This block anchors one end of the carrying strap on a window cleaning robot and frames its start button; we need 50,000 a year. Measured from the robot's centre, with y along the handle and heights from the flat seat it stands on, the seat is sunk in a domed cover, 7.8 mm deep at its inner end; it is 35.2 mm wide, starts at y 52.7 and ends at a round rim of about 95 mm radius; the seat and the shell under it are 4 mm thick together, with 3.3 mm holes at (±8, 59.5) and (±10.5, 87). The strap's tail comes in at y 53, 29.6 mm wide and 3 mm thick, its underside 8 mm up, 14 mm long, with 6.2 mm holes over the first two seat holes. The button, 20 mm across with a 22.4 mm flange, is centred at y 73.5; its flange must stop 13.4 mm up, against a spring. Pulling the robot off the glass loads this end with 65 N away from the seat and about 120 N toward the robot's centre.

The block has to trap the strap, stop the button and show no screws, so it is a hollow cap fixed from inside. ABS, injection moulded, gives the visible face and all the inner features in one shot.

It is 34.6 mm wide and 15.4 mm high, with 1.7 mm sides and a 2 mm roof. The roof's underside therefore lies at 13.4 mm, where the flange stops, and a 20.4 mm hole lets the button through. The outer end follows the rim at 94.3 mm radius.

Four bosses run down to the seat. The front two, 5.8 mm at their ends, pass through the strap's holes, so the strap can't slip out once the block is down. Their 2.3 mm pilots are 13.1 mm deep; a 13 mm screw loses 4 mm in the seat and shell and keeps 9 mm of grip. If the block pivots on its outer end, the 65 N alone would load the front pair with 65 x 41.3/34.8 = 77 N, 39 N a screw; the inward pull lowers that. The 120 N also bends the front bosses between roof and seat: 60 N x 9.5 x 3.9 / 13.4 / 19.7 mm³ = 8 MPa.

The model, in FreeCAD:

```python
"""Button block. Here z = 0 is the glass under the robot; the seat lies at z = 53.6."""

import math
import FreeCAD as App
import Part
from FreeCAD import Vector

DRAFT = 0.6
THIN_WALL = 1.7
PILOT = 2.3
BOSS = 6.2
LEAD_IN = 0.4
THIN_WALL_R = 0.8
COVER_R = 93.5
COVER_EDGE_Z, COVER_TOP = 53.6, 65
DOME_R = (COVER_R**2 + (COVER_TOP - COVER_EDGE_Z) ** 2) / (2 * (COVER_TOP - COVER_EDGE_Z))
BLOCK_W, BLOCK_END_R, BLOCK_EDGE_R, BLOCK_BEVEL = 34.6, 94.3, 3.5, 4.5
BUTTON_BLOCK_Y = 53
BUTTON_BLOCK_TOP = 69
BLOCK_ROOF = 2
STRAP_T = 3
TAIL_W = 29.6
TAIL_PIN_X = 8
TAIL_PIN_IN = 6.5
BUTTON_Y = 73.5
BUTTON_D = 20
BUTTON_BLOCK_SCREWS = [(s * x, y) for x, y in ((TAIL_PIN_X, BUTTON_BLOCK_Y + TAIL_PIN_IN), (10.5, 87)) for s in (1, -1)]


def lean(height, draft=DRAFT):
    return abs(height) * math.tan(math.radians(draft))


def dome_z(radius):
    return COVER_TOP - DOME_R + math.sqrt(DOME_R**2 - radius**2)


def tail_z(y):
    """The strap's underside, just clear of the dome."""
    return dome_z(y) + 0.2


def drafted(outline, z0, z1, draft=DRAFT):
    """A solid from z0 to z1, narrowing by the draft; outline(inset, z) gives its wires."""
    return Part.makeLoft([outline(0, z0), outline(lean(z1 - z0, draft), z1)], True, True)


def posts(points, d, z0, z1, draft=DRAFT):
    """Round posts or holes, d across at z0, narrowing toward z1."""
    height = abs(z1 - z0)
    axis = Vector(0, 0, math.copysign(1, z1 - z0))
    return [Part.makeCone(d / 2, d / 2 - lean(height, draft), height, Vector(x, y, z0), axis) for x, y in points]


def bosses(points, d, root, end):
    """Drafted bosses, d across at their free end."""
    return posts(points, d + 2 * lean(end - root), root, end)


def holes(points, d, mouth, end, draft=DRAFT):
    """Cored holes, d across at half their depth, with a lead-in at the mouth."""
    wide = d + lean(end - mouth, draft)
    return posts(points, wide, mouth, end, draft) + posts(
        points, wide + 2 * LEAD_IN, mouth, mouth + math.copysign(LEAD_IN, end - mouth), 45
    )


def box_outline(x0, y0, x1, y1, z):
    return Part.makePolygon([Vector(x0, y0, z), Vector(x1, y0, z), Vector(x1, y1, z), Vector(x0, y1, z), Vector(x0, y0, z)])


def block_outline(inner_y, inset, z, corner_r):
    """Straight sides and an outer arc about the origin, with rounded corners between them."""
    x = BLOCK_W / 2 - inset
    y = inner_y + inset
    end_r = BLOCK_END_R + 0.4 - inset
    cx = x - corner_r
    cy = math.sqrt((end_r - corner_r) ** 2 - cx**2)
    angle = math.atan2(cy, cx)
    mid_x = cx + corner_r * math.cos(angle / 2)
    mid_y = cy + corner_r * math.sin(angle / 2)
    arc_x, arc_y = end_r * math.cos(angle), end_r * math.sin(angle)
    return Part.Wire([
        Part.LineSegment(Vector(-x, y, z), Vector(x, y, z)).toShape(),
        Part.LineSegment(Vector(x, y, z), Vector(x, cy, z)).toShape(),
        Part.Arc(Vector(x, cy, z), Vector(mid_x, mid_y, z), Vector(arc_x, arc_y, z)).toShape(),
        Part.Arc(Vector(arc_x, arc_y, z), Vector(0, end_r, z), Vector(-arc_x, arc_y, z)).toShape(),
        Part.Arc(Vector(-arc_x, arc_y, z), Vector(-mid_x, mid_y, z), Vector(-x, cy, z)).toShape(),
        Part.LineSegment(Vector(-x, cy, z), Vector(-x, y, z)).toShape(),
    ])


def block_form(inner_y, top, bevel, inset=0, corner=0):
    """A handle block on +y: its outer end follows the rim."""
    end = posts([(0, 0)], 2 * (BLOCK_END_R - inset), COVER_EDGE_Z, top, draft=2)[0]
    end = end.makeFillet(BLOCK_EDGE_R - inset, [edge for edge in end.Edges if edge.BoundBox.ZMin > top - 0.01])

    form = drafted(lambda d, z: block_outline(inner_y, inset + d, z, 4.5 - inset - d), COVER_EDGE_Z, top, draft=1)
    y = inner_y + inset
    wedge = Part.makePolygon([
        Vector(-BLOCK_W, y, top - bevel[1]),
        Vector(-BLOCK_W, y + bevel[0], top),
        Vector(-BLOCK_W, y, top),
        Vector(-BLOCK_W, y, top - bevel[1]),
    ])
    form = form.cut(Part.Face(wedge).extrude(Vector(2 * BLOCK_W, 0, 0)))
    if corner:
        edges = []
        for edge in form.Edges:
            center = edge.CenterOfMass
            if center.z > top - bevel[1] - 0.01 or (center.z > COVER_EDGE_Z + 1 and center.y < inner_y + inset + 1):
                edges.append(edge)
        form = form.makeFillet(corner, edges)
    return form.common(end)


def handle_block(inner_y, top, bevel, screws):
    block = block_form(inner_y, top, bevel)
    block = block.cut(block_form(inner_y, top - BLOCK_ROOF, bevel, THIN_WALL, THIN_WALL_R))
    # mouth for the strap's tail, and the bosses, of which the front two pass through the tail
    x = TAIL_W / 2 + 0.3
    mouth = drafted(
        lambda d, z: box_outline(-x + d, inner_y - 1 + d, x - d, inner_y + 3 - d, z),
        COVER_EDGE_Z,
        tail_z(inner_y) + STRAP_T + 0.1,
    )
    block = block.cut(mouth)
    for boss in bosses(screws, BOSS - 0.4, top - 1, COVER_EDGE_Z):
        block = block.fuse(boss)
    block = block.removeSplitter()
    for hole in holes(screws, PILOT, COVER_EDGE_Z, top - BLOCK_ROOF - 0.3):
        block = block.cut(hole)
    return block


block = handle_block(BUTTON_BLOCK_Y, BUTTON_BLOCK_TOP, (BLOCK_BEVEL, 2), BUTTON_BLOCK_SCREWS)
block = block.cut(Part.makeCylinder((BUTTON_D + 0.4) / 2, BLOCK_ROOF, Vector(0, BUTTON_Y, BUTTON_BLOCK_TOP - BLOCK_ROOF)))

result = block.removeSplitter()
Part.show(result)
```
